This plate closes the bottom of a benchtop cleaning bath, carries its power board and stands on four rubber feet. Positions are from the plate's centre.

- Case: 161 x 147 mm outside, with a flat 10 mm sill all round. M3 nuts in the sill at (±50.5, ±67.5), which scatter by up to 0.5 mm because the case is welded.
- Feet: 15 mm across, each held by one M3 screw with a 5.5 mm lock nut inside, clear of the sill.
- Power board: four studs welded on at (±61, ±50); a 24 mm air hole in the board at the centre.
- Earth stud welded on at (-64, -30).
- Load: 4.6 kg filled, about 11 N a foot.
- Cooling air must enter from below; fingers must not.
- Splashes of detergent on the bench.
- 20,000 a year.

A flat stamping is enough, because the case's sill stiffens the edge and the feet sit close to it. It is 0.8 mm 304, which stands detergent and takes welded studs. At 159 x 145 mm it stays 1 mm inside the case all round, so no edge sticks out.

The four case-screw holes are 4 mm for M3, which absorbs the 0.5 mm scatter of the nuts. The foot holes are 3.4 mm at (±66, ±59): far out for stability, while the lock nuts still clear the sill by 1.3 mm.

Five slots, 26 x 2.5 mm at 5 mm pitch, lie under the board's air hole. They give about 320 mm² of inlet and are too narrow for a finger.

The part in build123d (millimetres):

```python
"""Base plate."""

from build123d import *

SIDES = (-1, 1)
SHEET = 0.8
CASE_W, CASE_D = 161, 147
M3_HOLE = 3.4
BASE_W, BASE_D, BASE_R, BASE_HOLE = CASE_W - 2, CASE_D - 2, 3, 4
SCREW_X, SCREW_IN = 50.5, 6
BASE_SCREWS = [(i * SCREW_X, j * (CASE_D / 2 - SCREW_IN)) for j in SIDES for i in SIDES]
FEET = [(i * 66, j * 59) for j in SIDES for i in SIDES]
VENT_W, VENT_L = 2.5, 26  # slots in the base
VENT_YS = [5 * i for i in range(-2, 3)]

with BuildPart() as base:
    with BuildSketch():
        RectangleRounded(BASE_W, BASE_D, BASE_R)
        with Locations(*BASE_SCREWS):
            Circle(BASE_HOLE / 2, mode=Mode.SUBTRACT)
        with Locations(*FEET):
            Circle(M3_HOLE / 2, mode=Mode.SUBTRACT)
        with Locations(*[(0, y) for y in VENT_YS]):
            SlotOverall(VENT_L, VENT_W, mode=Mode.SUBTRACT)
    extrude(amount=SHEET)

result = base.part
```
